- Job: hold a steering pinion in mesh with its rack, under a gear motor, on a flat steel beam.
- Datum: rack axis along x, z up, origin at the rack's middle.
- Rack: 25 across, travels 60 each way. Guide tubes with 38 spigots, 19 long, enter at x = ±55.
- Pinion axis: vertical, at y = -27. Upper bearing 25 x 52 x 15, from z = 26 to 41. Lower needle bearing 15 x 21 x 16, from z = -36 to -20. Pinion 40 across its teeth.
- A spring-loaded pad, 22.4 across, presses the rack from +y; an M24 x 1.5 plug at y = 48 backs it.
- Gear motor flange on z = 41: x ±55, y -80 to 48, M8 clearance holes at (44, -69), (-44, -69) and (-44, 33).
- Beam top at z = -47: the painted 4 mm wall of a steel tube, with M8 rivet nuts under the motor's three holes.
- Tooth force: 6.1 kN peak along the rack.
- Inside a closed, sometimes damp bay. 40 a year.

Mesh depends on the distance between two crossing bores, so they should be cut in one solid piece. At 40 a year I mill it from 6061 block in five set-ups; a casting would need a pattern and still the same boring.

The block is 110 x 128 x 88 mm and follows the motor's flange, so the same three screws pass through motor and housing into the beam.

Friction alone wouldn't keep the block from sliding along the beam. Three M8 screws of class 8.8 press it down with about 17 kN each; at a friction of 0.1 on paint that holds 5.1 kN, 1 kN short of the tooth force. So two 10 x 20 dowels are pressed 14 deep into its underside, in holes 16 deep at (44, 33) and (-44, -51), and stand out 6 mm, right through the beam's wall. They lie 42 mm to either side of the rack's pitch line, so each takes half the tooth force, 3.05 kN, which is 76 MPa on the beam's 4 mm wall. I ask the beam's designer for a reamed 10 mm slip hole under the first and a slot 10 wide and 12 long, along y, under the second, both free of paint. The slot takes up small errors between the two, and still holds the block along the rack.

All pinion pockets open upward and step down: 52 mm for the ball bearing, 46 mm past the teeth, 21 mm for the needle bearing. The pinion drops in from above with its bearing on it, and 9 mm of floor remains below.

With the teeth's separating force the pinion is pushed with 6.5 kN. The needle bearing takes 3.5 kN of it, about 11 MPa on its seat.

The rack runs free in a 27 mm bore, since the tubes guide it. The pad's bore doubles as the core of the M24 thread, so one straight bore serves both.

CAD program (build123d, mm):

```python
"""Steering housing."""

from functools import cache
from build123d import *

CLEAR = {3: 3.4, 4: 4.5, 5: 5.5, 6: 6.6, 8: 9, 10: 11, 12: 13}  # ISO 273 clearance holes
GEAR_MODULE = 2
PINION_TEETH = 18
PINION_R = GEAR_MODULE * PINION_TEETH / 2
RACK_FLAT = 11
RACK_PITCH_LINE = RACK_FLAT - GEAR_MODULE
PINION_OFFSET = PINION_R + RACK_PITCH_LINE
HOUSING_X, HOUSING_Y, HOUSING_Z = 55, (-80, 48), (-47, 41)  # about the rack's middle
HOUSING_BOLTS = [(44, -69), (-44, -69), (-44, 33)]
HOUSING_DOWELS, DOWEL_SEAT, DOWEL_SEAT_L = [(44, 33), (-44, -51)], 9.98, 16  # two pressed-in dowels 10 x 20 take the tooth force into the beam; the drill's point may go beyond
RACK_TUBE_SPIGOT = 38
RACK_TUBE_DEPTH = 20
RACK_TUBE_BORE = 27
NEEDLE_BEARING_BORE = 15  # shaft diameter, inside the needles
NEEDLE_BEARING_OD = 21  # outside diameter, once pressed in
NEEDLE_BEARING_L = 16  # width
LOWER_BEARING, UPPER_BEARING = (NEEDLE_BEARING_BORE, NEEDLE_BEARING_OD, NEEDLE_BEARING_L, -36), (25, 52, 15, 26)  # HK1516 and 6205: bore, outside, width, height over the rack
PLUG_D = 24
PLUG_L = 14
LOW = (Align.CENTER, Align.CENTER, Align.MIN)


def outline(plane, points):
    """A closed outline on a plane; a third number rounds that corner."""
    with BuildSketch() as shape:
        with BuildLine():
            Polyline(*dict.fromkeys(p[:2] for p in points), close=True)
        make_face()
        for x, y, r in [p for p in points if len(p) == 3]:
            fillet(shape.vertices().sort_by_distance((x, y, 0))[0], r)
    face = shape.face()
    return plane * (face if face.normal_at().Z > 0 else -face)


def oblong(x0, x1, y0, y1, r=0):
    return [(x, y, r) if r else (x, y) for x, y in ((x0, y0), (x1, y0), (x1, y1), (x0, y1))]


def level(z):
    return Plane.XY.offset(z)


def across(y):
    """A plane with x to the right and z up, whose normal points to -y."""
    return Plane.XZ.offset(-y)


def rods(plane, points, d, z0, z1, mode=Mode.ADD):
    """Round bosses from height z0 to z1 over the plane."""
    with Locations(*[plane.location * Pos(x, y, min(z0, z1)) for x, y in points]):
        Cylinder(d / 2, abs(z1 - z0), align=LOW, mode=mode)


def holes(plane, points, d, z0, z1):
    rods(plane, points, d, z0, z1, Mode.SUBTRACT)


def slab(plane, points, t, mode=Mode.ADD):
    extrude(outline(plane, points), t, dir=plane.z_dir, mode=mode)


ON_X = Plane((0, 0, 0), (0, 1, 0), (1, 0, 0))
PINION_POCKETS = [(UPPER_BEARING[1] + 0.02, UPPER_BEARING[3]), (46, LOWER_BEARING[3] + LOWER_BEARING[2]), (LOWER_BEARING[1] - 0.03, LOWER_BEARING[3]), (18, LOWER_BEARING[3] - 2)]  # diameter, floor
HOUSING_OUTLINE, PLUG_PITCH, PLUG_THREAD = oblong(-HOUSING_X, HOUSING_X, *HOUSING_Y, 8), 1.5, PLUG_L + 3


@cache
def make_steering_housing():
    """The rack runs along x through the origin; the pinion stands at -y."""
    (low, top), pinion = HOUSING_Z, [(0, -PINION_OFFSET)]
    with BuildPart() as housing:
        slab(level(low), HOUSING_OUTLINE, top - low)
        for d, floor in PINION_POCKETS:
            holes(Plane.XY, pinion, d, floor, top)
        holes(Plane.XY, HOUSING_BOLTS, CLEAR[8], low, top)
        holes(Plane.XY, HOUSING_DOWELS, DOWEL_SEAT, low, low + DOWEL_SEAT_L)
        holes(ON_X, [(0, 0)], RACK_TUBE_BORE, -HOUSING_X, HOUSING_X)
        for side in (1, -1):
            holes(ON_X, [(0, 0)], RACK_TUBE_SPIGOT, side * (HOUSING_X - RACK_TUBE_DEPTH), side * HOUSING_X)
        holes(across(HOUSING_Y[1]), [(0, 0)], PLUG_D - PLUG_PITCH, 0, HOUSING_Y[1])
        holes(across(HOUSING_Y[1]), [(0, 0)], PLUG_D, 0, PLUG_THREAD)
    return housing.part


result = make_steering_housing()
```
